Close the underside of a pool robot's dry motor housing so that it stays dry at 2.5 m, where water presses with 25 kPa.

Datum: the housing's flange face, up into the housing. The flange is 112 × 306 mm with 14 mm corners. It has bosses for 3.5 mm screws at x ±51.5, every 36 mm from y −126 to 126, and at x ±20, y ±149. The opening inside the walls is 76.8 × 272.6 mm.

The seal is a moulded rubber loop, 3.2 mm thick and wide. Its inner edge runs at x ±41.4, y ±139.6 with 6.5 mm corners, and it wants about 25 % squeeze. A pump motor 56 mm across hangs at the centre, with its foot 7 mm above the face and a 22 mm boss that reaches down to 2 mm; steady it. A drying bag on the +x wall, from y 68 to 116, starts 4 mm above the face, a flange near the −y end 8 mm, and other parts 9.5 mm. Below, the chassis floor leaves 9 mm. 10,000 a year.

Sealing between the screws matters more than strength. Across the 77 mm opening, a plain 4.4 mm plate would see under 6 MPa at 25 kPa. But the gasket groove, 2.4 mm deep for the 25 % squeeze, leaves only 2.0 mm beneath it. A rib 3 mm wide and 3.8 mm tall therefore follows the groove underneath, and cross ribs join it at each pair of side screws. The total depth is 8.2 mm of the 9 mm available.

Glass-filled PP is stiff and takes up little water. It is moulded with the sealing face wholly in one half, so no parting line crosses the gasket. A gate at one end lays the fibres lengthwise.

The groove is 4.6 mm wide, and water pushes the rubber against its inner wall. A low frame locates the cover in the opening, and a 9 mm ring surrounds the motor's foot.

CAD program (FreeCAD, mm):

```python
"""Housing cover. z = 0 is the face that meets the housing. A rib runs under the gasket, and one across at each pair of screws."""

import math
import FreeCAD as App
import Part
from FreeCAD import Vector

DRAFT = 1
FINE_DRAFT = 0.6
CLEAR = {2.9: 3.3, 3: 3.4, 3.5: 3.9, 4: 4.3, 4.2: 4.6, 4.8: 5.2, 5: 5.4, 6: 6.4}  # clearance holes
BOX_X = 42.4
BOX_WALL = 4
FLANGE_X, FLANGE_Y, COVER_T = 56, 153, 4.4
BOX_SCREWS = [(sx * 51.5, y) for sx in (-1, 1) for y in range(-126, 127, 36)] + [(x, sy * 149) for sy in (-1, 1) for x in (-20, 20)]
COVER_RIBS = (18, 54, 90, 126)
COVER_RIB = (3, 3.8)
GASKET = (41.4, 139.6, 6.5)
GROOVE_W = 4.6
GROOVE_H = 2.4
DRIVE_Y = 130.5
PUMP_D = 56
HOLDER_T = 5
SIDES = (-1, 1)


def rect(u0, u1, v0, v1, z, r=0):
    """A rectangular wire at height z, with corner radius r."""
    if not r:
        return Part.makePolygon([Vector(u0, v0, z), Vector(u1, v0, z), Vector(u1, v1, z), Vector(u0, v1, z), Vector(u0, v0, z)])
    up = Vector(0, 0, 1)
    return Part.Wire([
        Part.makeLine(Vector(u0 + r, v0, z), Vector(u1 - r, v0, z)),
        Part.makeCircle(r, Vector(u1 - r, v0 + r, z), up, 270, 360),
        Part.makeLine(Vector(u1, v0 + r, z), Vector(u1, v1 - r, z)),
        Part.makeCircle(r, Vector(u1 - r, v1 - r, z), up, 0, 90),
        Part.makeLine(Vector(u1 - r, v1, z), Vector(u0 + r, v1, z)),
        Part.makeCircle(r, Vector(u0 + r, v1 - r, z), up, 90, 180),
        Part.makeLine(Vector(u0, v1 - r, z), Vector(u0, v0 + r, z)),
        Part.makeCircle(r, Vector(u0 + r, v0 + r, z), up, 180, 270),
    ])


def prism(u0, u1, v0, v1, r, start, end, draft=0):
    """The rectangle drawn from start to end along z; draft narrows it on the way."""
    outline = rect(u0, u1, v0, v1, start, r)
    if not draft:
        return Part.Face(outline).extrude(Vector(0, 0, end - start))
    d = abs(end - start) * math.tan(math.radians(draft))
    narrowed = rect(u0 + d, u1 - d, v0 + d, v1 - d, end, r - d if r else 0)
    return Part.makeLoft([outline, narrowed], True, True)


def each_way(places):
    return sorted({s * p for p in places for s in SIDES})


DRIVE_WALL = DRIVE_Y + HOLDER_T + 0.5  # inside of the housing's end wall, 31 mm above the flange face


def gasket_loop(width, start, end):
    """The gasket lies against the groove's inner wall, where the water presses it."""
    x, y, r = GASKET
    band = lambda w: prism(-x - w, x + w, -y - w, y + w, r + w, start, end)
    return band(width).cut(band(0))


x, y = BOX_X - BOX_WALL - 0.3, DRIVE_WALL + 0.1
cover = prism(-FLANGE_X, FLANGE_X, -FLANGE_Y, FLANGE_Y, 14, 0, -COVER_T, DRAFT)
cover = cover.cut(gasket_loop(GROOVE_W, 0, -GROOVE_H))

pilot = prism(-x, x, -y, y, 3, 0, 3, 5)  # pilot into the housing
pilot = pilot.cut(prism(2.4 - x, x - 2.4, 2.4 - y, y - 2.4, 1, 3, 0, DRAFT))

# ring that steadies the pump motor
ring_r, bore_r = (PUMP_D + 5.4) / 2, (PUMP_D + 0.8) / 2
ring = Part.makeCone(ring_r, ring_r - 9 * math.tan(math.radians(FINE_DRAFT)), 9)
ring = ring.cut(Part.makeCone(bore_r - 9 * math.tan(math.radians(DRAFT)), bore_r, 9))

(w, h), (u, v, r) = COVER_RIB, (size + GROOVE_W / 2 for size in GASKET)
gasket_rib = prism(-u - w / 2, u + w / 2, -v - w / 2, v + w / 2, r + w / 2, -COVER_T, -COVER_T - h, DRAFT)
gasket_rib = gasket_rib.cut(prism(w / 2 - u, u - w / 2, w / 2 - v, v - w / 2, r - w / 2, -COVER_T, -COVER_T - h, -DRAFT))

ribs = []
for row in each_way(COVER_RIBS):
    ribs.append(prism(-u, u, row - w / 2, row + w / 2, 0, -COVER_T, -COVER_T - h, DRAFT))
    if abs(row) > PUMP_D / 2 + 5:
        ribs.append(prism(1 - x, x - 1, row - 1.2, row + 1.2, 0, 0, 2.5, DRAFT))
cover = cover.multiFuse([pilot, ring, gasket_rib] + ribs).removeSplitter()

holes = [Part.makeCylinder(CLEAR[3.5] / 2, COVER_T, Vector(px, py, -COVER_T)) for px, py in BOX_SCREWS]
cover = cover.cut(Part.makeCompound(holes))

result = cover
Part.show(result)
```
